- Sprung main leg of a 72 kg vertical-landing aircraft; one on each side, 24 a year.
- Datum: x outward from the centre plane, z from the deck.
- Belly pad: flat at z 360, out to x 110, 124 mm wide fore and aft. Two M6 bolts from below at x 20 and 60. The opposite leg starts beyond x 0.
- Foot: a slippery sole, 60 x 60 x 3, is bonded under it, centred at x 407.
- A 25 mm lashing strap must pass through the leg.
- Standing load 23 kg. Touchdown at 1.9 m/s, with two thirds of the weight still carried by thrust; the foot is free to slide outward.
- The lowest equipment hangs 242 mm above the deck, 700 mm ahead of the main legs, and must not touch. The rear legs stand 1062 mm behind the main legs.
- Salt water on a steel deck.

The leg has to be both strut and spring, so I make it one leaf. It is 5 mm 7075-T6, cut along the grain and bent across it, then anodised and painted.

The bends have an inner radius of 50 mm, which keeps the outer strain at 2.5 / 52.5 = 4.8%. The hip bend starts at x 125, so the leaf leaves the pad's edge flat, and the bend's strained metal is clear of that edge.

The moment is greatest at the pad's edge, so the leaf is 160 mm wide there. It narrows to 112 down the shank and to 50 at the root. Standing, 226 N x 297 mm gives 100 MPa. At touchdown I estimate 383 MPa against a yield of 503, and a sink of up to 130 mm at the leg. A drop test must confirm both. The equipment hangs further forward and sinks more if the nose dips: should the rear legs not yield at all, it comes down by 130 x 1762 / 1062 = 216 mm, which leaves only 26 mm under it.

Between knee and toe 64 mm stays flat for the sole. But as the leaf springs, its foot tilts toe up, by about 35° at touchdown, and from about 17° on it would slide on the bare knee, which a 60 mm sole does not cover: the steel deck would scrape off the paint and hold the foot back. So I ask the sole's designer to lengthen it inward to 120 mm, measured along the leaf, and to curve it to the knee's outer radius of 55 mm. It then covers 60° of the bend, against the 35° that the foot tilts. No leg is drop-tested or flown without this longer sole. The model below draws only the leaf. The toe turns up 15°, so that it slides over edges. A 28 x 7 slot at z 105 takes the strap.

The part in OpenSCAD (millimetres):

```openscad
// Main leg. It runs on flat past the edge of its pad before it bends.

$fn = 96;

CLEAR = 6.6;  // M6
LEG_T = 5;
LEG_R = 50;
LEG_W = 112;
LEG_PAD_Z = 360;
LEG_BOLTS = [20, 60];
LEG_ANGLE = 62;
LEG_KNEE = 342;
FOOT_L = 104;
TOE_L = 36;
TOE_ANGLE = 15;
SOLE_T = 3;
LEG_HIP_W = 160;  // the leaf is widest under the belly, where its moment is greatest
LEG_TAPER_Z = [324, 225];
LASHING_SLOT = [28, 7];  // takes a 25 mm strap
LASHING_Z = 105;
LEG_ROOT_W = 50;
LEG_ROOT_X = 8;
LEG_PAD_X = 110;
LEG_CORNER = 12;
BEND_STEPS = 32;
FAR = 3000;
eps = 0.01;

// The x of the underside of the shank at the height z.
function shank_x(z) = LEG_KNEE - (z - SOLE_T) / tan(LEG_ANGLE);

// The underside of the leg, from its root over the knee to the end of its toe.
TOE = [LEG_KNEE + FOOT_L + TOE_L * cos(TOE_ANGLE), SOLE_T + TOE_L * sin(TOE_ANGLE)];
MAIN_LEG_PATH = [
    [LEG_ROOT_X, LEG_PAD_Z - LEG_T],
    [shank_x(LEG_PAD_Z - LEG_T), LEG_PAD_Z - LEG_T],
    [LEG_KNEE, SOLE_T],
    [LEG_KNEE + FOOT_L, SOLE_T],
    TOE
];
HEADINGS = [0, -LEG_ANGLE, 0, TOE_ANGLE];  // of each straight run

function way(a) = [cos(a), sin(a)];
function left(a) = [-sin(a), cos(a)];

// The arc at a corner, at a depth into the metal, from heading a0 to a1.
function bend(corner, a0, a1, depth) =
    let (
        side = sign(a1 - a0),
        r = side > 0 ? LEG_R + LEG_T : LEG_R,
        centre = corner - way(a0) * r * tan(abs(a1 - a0) / 2) + left(a0) * side * r
    )
    [for (i = [0:BEND_STEPS])
        centre - left(a0 + (a1 - a0) * i / BEND_STEPS) * (side * r - depth)];

function strip_face(path, headings, depth) =
    let (last = len(headings) - 1)
    concat(
        [path[0] + left(headings[0]) * depth],
        [for (i = [1:last]) each bend(path[i], headings[i - 1], headings[i], depth)],
        [path[last + 1] + left(headings[last]) * depth]
    );

// The section of a bent strip; path follows one face, and the metal lies to its left.
module strip(path, headings) {
    lower = strip_face(path, headings, 0);
    upper = strip_face(path, headings, LEG_T);
    polygon(concat(lower, [for (i = [len(upper) - 1:-1:0]) upper[i]]));
}

// Places children on the underside of the shank at the height z; x runs down the shank.
module on_leg_face(z) {
    translate([shank_x(z), 0, z])
        rotate([0, LEG_ANGLE, 0])
            children();
}

// What comes off the root, which widens to the edge of the pad.
module root_trim() {
    run = LEG_PAD_X - LEG_ROOT_X;
    half = LEG_ROOT_W / 2;
    far_half = LEG_HIP_W - half;  // the sides run on to twice the length
    translate([0, 0, LEG_PAD_Z - LEG_T - eps])
        linear_extrude(LEG_T + 2 * eps)
            difference() {
                translate([LEG_ROOT_X - eps, -LEG_HIP_W / 2 - eps])
                    square([run + 1, LEG_HIP_W + 2 * eps]);
                offset(r = LEG_CORNER) offset(delta = -LEG_CORNER)
                    polygon([
                        [LEG_ROOT_X, -half],
                        [LEG_ROOT_X + 2 * run, -far_half],
                        [LEG_ROOT_X + 2 * run, far_half],
                        [LEG_ROOT_X, half]
                    ]);
            }
}

// What comes off both edges of a leaf, which narrows between two heights as its moment falls.
module shank_taper(wide, narrow, heights) {
    run = (heights[0] - heights[1]) / sin(LEG_ANGLE);
    on_leg_face(heights[0])
        translate([0, 0, -LEG_T])
            linear_extrude(FAR)
                for (s = [0, 1])
                    mirror([0, s])
                        polygon([
                            [0, wide / 2],
                            [run, narrow / 2],
                            [FAR, narrow / 2],
                            [FAR, wide],
                            [0, wide]
                        ]);
}

module toe_corners() {
    translate([TOE[0], 0, TOE[1]])
        rotate([0, -TOE_ANGLE, 0])
            translate([0, 0, -eps])
                linear_extrude(LEG_T + 2 * eps)
                    for (s = [0, 1])
                        mirror([0, s])
                            translate([-LEG_CORNER, LEG_W / 2 - LEG_CORNER])
                                difference() {
                                    square(LEG_CORNER + eps);
                                    circle(LEG_CORNER);
                                }
}

module slot(size) {
    hull()
        for (s = [-1, 1])
            translate([s * (size[0] - size[1]) / 2, 0])
                circle(d = size[1]);
}

// A leaf spring for a touchdown at 1.9 m/s with two thirds of the weight on the rotors;
// laminated on such aircraft, here bent from 7075 plate
difference() {
    rotate([90, 0, 0])
        linear_extrude(LEG_HIP_W, center = true)
            strip(MAIN_LEG_PATH, HEADINGS);

    root_trim();
    shank_taper(LEG_HIP_W, LEG_W, LEG_TAPER_Z);
    toe_corners();

    for (x = LEG_BOLTS)
        translate([x, 0, LEG_PAD_Z - LEG_T - eps])
            cylinder(d = CLEAR, h = LEG_T + 2 * eps);

    on_leg_face(LASHING_Z)
        translate([0, 0, -eps])
            linear_extrude(LEG_T + 2 * eps)
                slot(LASHING_SLOT);
}
```
